- Fixed rear block of a 340 bar valve: it leads six tubes to six small openings.
- Connections: 10-32 UNF coned ports for 1/16 in tube, with nuts of 8 mm hexagon.
- Datum: its front flange face, against a ring of 40 mm outside and 20 mm bore. Two 2.5 mm pins at radius 15.5 mm, 90° and 210°, stand 2.5 mm out of the ring.
- Three M4 × 35 socket screws at radius 15.5 mm, 30°, 150° and 270°, need 28.5 mm of their length in front of the datum.
- A polymer disc, 18 mm across, lies 6.5 mm in front of the datum. It has six 0.5 mm holes at radius 2.5 mm, every 60° from 0°. A ceramic with a 7 mm raised land presses on it with 2.4 to 3 kN.
- Two 2.5 × 8 mm pins at radius 6.2 mm, 30° and 210°, must locate disc and ceramic.
- Wetted by water, alcohols and acetonitrile. Keep internal volume low.
- 3,000 a year.

Six threaded ports must shrink to a 5 mm circle, so the ports have to fan out. They lean 31° from the axis. At 20° the inner ends of neighbouring threads would lie 2.5 + 6.8 × 0.342 = 4.8 mm apart, and 4.83 mm threads would all but meet; at 31° about 1.3 mm of wall remains.

- 316 stainless, because the liquid touches it. It is turned, then indexed for the ports.
- The rear is a cone square to each port, so drills start true.
- Each 0.5 mm passage runs 3.5 mm square to the land and 1.6 mm along the port.
- Thread relief reaches down to the 40° cone, so a fitting's nose seats before its thread runs out.
- The 18 mm nose enters the ring. Only a 7 mm land, 0.3 mm high and lapped, carries the force: 2,400 / 38.5 = 62 MPa against 34 MPa of liquid.
- The flange is 6.5 mm thick, which uses up the screw length. Flat 8 mm seats take the screw heads between the ports.

CAD program (OpenSCAD, mm):

```openscad
// Stator. z = 0 is the face that lies on the stator ring.

$fn = 96;

EDGE = 0.3;
VALVE_D = 40;
FLANGE_L = 6.5;
BOLT_R = 15.5;
SCREW_ANGLES = [30, 150, 270];
SCREW_HOLE_D = 4.5;
SCREW_SEAT_D = 8;
STATOR_PIN_ANGLES = [90, 210];
PIN_D = 2.5;
STATOR_PIN_SEAT = 3.5;
DOWEL_PLAY = 0.03;
PIN_ROOM = 0.5;  // left unreamed under a pressed pin, which stops on that step
TIGHT = 0.02;
FACE_D = 18;
LAND_D = 7;
LAND_H = 0.3;
FACE_PIN_ANGLES = [30, 210];
FACE_PIN_R = 6.2;
FACE_PIN_SEAT = 3.5;
PORTS = 6;
PORT_R = 2.5;
PORT_TILT = 31;
// square to the stator's land, then along the port to its floor
PASSAGE_D = 0.5;
PASSAGE_L = 3.5;
THROAT_L = 1.6;
PORT_THREAD_D = 4.83;
PORT_CONE = 40;
PILOT_D = 1.65;
PILOT_END = 2.8;
PORT_MOUTH = 11.2;
CONE_D = 3;
RUN_OUT = 120;
CONE_END = PILOT_END + (CONE_D - PILOT_D) / 2 / tan(PORT_CONE / 2);
RUN_OUT_END = CONE_END + (PORT_THREAD_D - CONE_D) / 2 / tan(RUN_OUT / 2);
NOSE_L = 6.5;
CROWN_D = 12;
eps = 0.01;

PORT_ANGLES = [for (k = [0 : PORTS - 1]) k * 360 / PORTS];
MOUTH_R = PORT_R + (THROAT_L + PORT_MOUTH) * sin(PORT_TILT);
MOUTH_Z = NOSE_L - PASSAGE_L - (THROAT_L + PORT_MOUTH) * cos(PORT_TILT);
CROWN_L = -MOUTH_Z + (MOUTH_R - CROWN_D / 2) * tan(PORT_TILT);
CROWN_FOOT_R = CROWN_D / 2 + (CROWN_L - FLANGE_L) / tan(PORT_TILT);

module around(radius, angles, z = 0) {
    for (angle = angles)
        rotate([0, 0, angle])
            translate([radius, 0, z])
                children();
}

// A hole down from z = 0, open at the top.
module hole(d, depth) {
    translate([0, 0, -depth])
        cylinder(d = d, h = depth + eps);
}

// From the middle of the land to a floor; z out along the port.
module port() {
    translate([PORT_R, 0, -PASSAGE_L])
        rotate([0, 180 - PORT_TILT, 0])
            translate([0, 0, THROAT_L])
                children();
}

// 10-32 coned port: throat, tube stop, pilot, 40 degree cone, thread.
// The thread is relieved right down to the cone, so a fitting's nose seats first.
module port_cutter() {
    rotate_extrude()
        polygon([
            [0, -THROAT_L],
            [PASSAGE_D / 2, -THROAT_L],
            [PASSAGE_D / 2, 0],
            [PILOT_D / 2, 0],
            [PILOT_D / 2, PILOT_END],
            [CONE_D / 2, CONE_END],
            [PORT_THREAD_D / 2, RUN_OUT_END],
            [PORT_THREAD_D / 2, PORT_MOUTH + 1],
            [0, PORT_MOUTH + 1]
        ]);
}

// Crown, flange, nose and land.
module body() {
    rotate_extrude()
        polygon([
            [0, -CROWN_L],
            [CROWN_D / 2, -CROWN_L],
            [CROWN_FOOT_R, -FLANGE_L],
            [VALVE_D / 2 - EDGE, -FLANGE_L],
            [VALVE_D / 2, -FLANGE_L + EDGE],
            [VALVE_D / 2, -EDGE],
            [VALVE_D / 2 - EDGE, 0],
            [FACE_D / 2, 0],
            [FACE_D / 2, NOSE_L - LAND_H],
            [LAND_D / 2, NOSE_L - LAND_H],
            [LAND_D / 2, NOSE_L],
            [0, NOSE_L]
        ]);
}

module stator() {
    difference() {
        body();

        // Screw holes, and room for the heads beside the crown
        around(BOLT_R, SCREW_ANGLES)
            hole(SCREW_HOLE_D, FLANGE_L + eps);
        around(BOLT_R, SCREW_ANGLES, -FLANGE_L)
            mirror([0, 0, 1])
                cylinder(d = SCREW_SEAT_D, h = CROWN_L);

        // Pins
        around(BOLT_R, STATOR_PIN_ANGLES)
            hole(PIN_D + DOWEL_PLAY, STATOR_PIN_SEAT);
        around(FACE_PIN_R, FACE_PIN_ANGLES, NOSE_L - LAND_H)
            hole(PIN_D - TIGHT, FACE_PIN_SEAT + PIN_ROOM);

        // Ports and their passages
        around(0, PORT_ANGLES, NOSE_L)
            port()
                port_cutter();
        around(PORT_R, PORT_ANGLES, NOSE_L)
            hole(PASSAGE_D, PASSAGE_L + PASSAGE_D / 2);
    }
}

stator();
```
